Needed 20,000 times a year, this piece closes the moving tip of a gauge's pressure tube and carries the pin that drives the pointer. From the middle of the tube's tip, with x outward along the tube and z toward the dial, it enters an oval bore of 2.6 x 3.0 mm and takes a rivet at x = 8, whose 1.4 mm tenon grips 1.0 mm of metal between z = -0.5 and 0.5. Oil at up to 1,000 bar pushes on it, the tube's last 8 mm are softened by brazing heat and must not carry that pressure, and there is 16 mm of room beyond the tip and 5 mm toward the dial.

A plug that fills the softened length keeps oil away from that wall. Stainless 316 wire of 2.5 mm slips into the 2.6 mm side of the bore and goes in 8 mm. The oil pushes with 100 MPa × 6.35 mm² = 635 N. Spread over π × 2.5 × 8 = 63 mm² of braze, that is 10 MPa.

The other end is hammered flat, so one piece of wire does both jobs with no second joint. The lug is 1.0 mm thick to suit the rivet and 4.9 mm wide, which keeps the wire's section of 4.9 mm²: metal is only moved sideways. A 3 mm blend joins round to flat. The pierced 1.5 mm hole has 1.7 mm of metal on each side.

The part in build123d (millimetres):

```python
"""End piece. The origin is the middle of the tube's tip."""

from build123d import *

WIRE_D, WIRE_IN, LUG_REACH, LUG_L = 2.5, 8, 8, 6
LUG_T, LUG_W, LUG_BLEND = 0.4 * WIRE_D, 1.96 * WIRE_D, 1.2 * WIRE_D
RIVET_HOLE = 1.5

lug_start = LUG_REACH - LUG_L / 2
with BuildPart() as piece:
    with BuildSketch(Plane.YZ.offset(lug_start - LUG_BLEND)) as wire:
        Circle(WIRE_D / 2)
    with BuildSketch(Plane.YZ.offset(lug_start)) as lug:
        Rectangle(LUG_W, LUG_T)
    loft()
    extrude(wire.sketch, LUG_BLEND - lug_start - WIRE_IN)
    extrude(lug.sketch, LUG_L)
    with Locations((LUG_REACH, 0)):
        Hole(RIVET_HOLE / 2)

result = piece.part
```
